We need the upright pin on which a whole camera arm slews, under water and on deck.

Take its mid-height as zero. The arm's hub turns on it in two bronze bushes of 16 mm bore, from 2 to 32 mm above and below. The fixed base holds it in reamed 16 mm holes, in plates from 35 to 39 mm and from 54 to 58 mm, with bosses between them; the outer faces are thus at 58 mm each way. The hub must stay free, so the pin may not squeeze the plates together.

A stalled cylinder pushes the hub sideways with 10.2 kN at mid-height. Separately, a lift that stalls against something overhead tips the hub with about 1000 N m. The pin must come out with hand tools after years in seawater. Quantity: 30 a year.

The sideways push shares between the bushes, 5.1 kN each, centred 17 mm from the middle. The inner plates answer at 37 mm, so the pin bends with 5.1 x 20 = 102 N m. At 16 mm diameter that is about 260 MPa. Cold-drawn 316 has 380 MPa proof and stands seawater, so I turn the pin from that. The tipping case is worse, about 350 MPa by my estimate; it should be tested.

The diameter is 15.94 mm, ground, which gives 0.06 mm of running play in the bushes. There is no shoulder, so the bar is ground straight through and can leave from either end.

The length is 116.2 mm for a base of 116 mm, so the pin stands 0.1 mm out of the base's outer face at each end. Each end is tapped M6, 17 mm deep, for a screw and a large washer. They retain the pin, and the thread also takes a puller. A pin flush with the base would have no length to spare: if it came out short, or the welded base tall, the tightened washers would draw the plates together by the difference. A welded base can be out by more than 0.2 mm, so each base is measured over its outer faces first, and its pin is faced to 0.2 mm more; the washers then tighten on the pin alone. Chamfers of 0.5 mm lead it through the reamed holes.

CAD program (build123d, mm):

```python
"""Slew pin."""

import math
from build123d import *

FIT = 0.06  # running play, taken off the shaft
PIN_FLOAT = 0.2  # between a pin's retainers
LEAD = 0.5  # lead-in chamfer
PITCH = {4: 0.7, 5: 0.8, 6: 1, 8: 1.25, 10: 1.5}  # ISO 261 coarse
DRILL_POINT = 118
OUTER = 58
PIN_D = 16
PIN_SCREW = 6
HIGH = (Align.CENTER, Align.CENTER, Align.MAX)
SIDES = (-1, 1)


def profile(*points):
    """Half section of a turned shape along Z, through points (diameter, z)."""
    with BuildSketch(Plane.XZ) as sketch:
        Polygon(*[(d / 2, z) for d, z in points], align=None)
    return sketch.sketch


def point_of(d):
    return d / 2 / math.tan(math.radians(DRILL_POINT / 2))


def core_of(d):
    """The tap drill of a coarse thread."""
    return round(d - PITCH[d] + 0.01, 1)


def under_tap(d, depth):
    """How deep a blind thread is drilled."""
    return depth + math.ceil(3 * PITCH[d])


def drilled(d, depth):
    """A drilled hole with its point, from the origin down."""
    with BuildPart() as hole:
        revolve(profile((0, 0), (0, -depth - point_of(d)), (d, -depth), (d, 0)), Axis.Z)
    return hole.part


def tapped(d, depth):
    """A blind tapped hole, from the origin down."""
    with BuildPart() as hole:
        Cylinder(d / 2, depth, align=HIGH)
        add(drilled(core_of(d), under_tap(d, depth)))
    return hole.part


def facing(origin, way, x_dir=None):
    """A place at origin whose Z points that way."""
    return Plane(origin=origin, x_dir=x_dir, z_dir=way).location


def ends_of(length):
    """The two end faces of a piece that is centred on Z."""
    return [facing((0, 0, s * length / 2), (0, 0, s)) for s in SIDES]


PIN_TAP = {"slew": 17, "eye": 17, "tilt": 13}  # depth of the thread in each end
d = PIN_D
length = 2 * OUTER + PIN_FLOAT  # faced to suit each base as measured, so that the washers tighten on the pin alone
screw = PIN_SCREW
depth = PIN_TAP["slew"]

with BuildPart() as pin:
    Cylinder((d - FIT) / 2, length)
    chamfer(pin.edges().filter_by(GeomType.CIRCLE), LEAD)
    with Locations(*ends_of(length)):
        add(tapped(screw, depth), mode=Mode.SUBTRACT)

result = pin.part
```
